A spinning lidar stands above a robot's housing, on a plate held up from the deck by four equal posts. This brief is for the post.

- Datum: the deck's top face. The plate's underside is at 211 mm.
- The posts stand at the corners of a 54 mm square.
- The deck is 4 mm thick with 5.5 mm holes; M5 x 12 screws come up from below. The plate is 6 mm thick and countersunk; M5 x 16 screws come down from above.
- Lidar and plate weigh 0.92 kg together. The lidar turns at up to 20 revolutions a second, and the mast must not resonate with it.
- The plate must sit level, so the four posts must match in length.
- 800 a year, used indoors.

Stiffness decides the diameter. A 14 mm aluminium bar, 211 mm long and taken as free at its top, gives 3EI/L³ = 42 N/mm. Four give 166 N/mm, and with about 1 kg on them the mast swings at some 65 Hz, three times the lidar's fastest turn. The plate ties the tops together and raises that; the deck's own give lowers it, so the mounted mast should be tested.

The post is sawn from 6061-T6 bar, then faced to length on a lathe, which keeps a set equal. Each end has an M5 thread 12 mm deep. The screws reach in 8 mm at the deck and 10 mm at the plate, so neither bottoms. The ends are chamfered 0.5 mm, and the rest stays plain bar.

The part in CadQuery (millimetres):

```python
"""Lidar post."""

import cadquery as cq

SHELL_H = 149
PEDESTAL_H = 68
POST_D = 14
MAST_PLATE_T = 6
PITCH = {3: 0.5, 4: 0.7, 5: 0.8, 6: 1, 8: 1.25, 12: 1.5, 16: 1.5, 20: 1.5, 32: 1.5}
THREAD = {3: 6.5, 4: 10, 5: 12, 6: 14}  # depth of blind threads


def tapped(body, face, d, depth):
    """Blind threads, with the core hole three pitches deeper."""
    return (
        body.faces(face).workplane().hole(d, depth)
        .faces(face).workplane().hole(d - PITCH[d], depth + 3 * PITCH[d])
    )


POST_L = SHELL_H + PEDESTAL_H - MAST_PLATE_T

post = (
    cq.Workplane("XY")
    .circle(POST_D / 2)
    .extrude(POST_L)
    .edges("%CIRCLE")
    .chamfer(0.5)
)
post = tapped(post, "<Z", 5, THREAD[5])
post = tapped(post, ">Z", 5, THREAD[5])

result = post
```
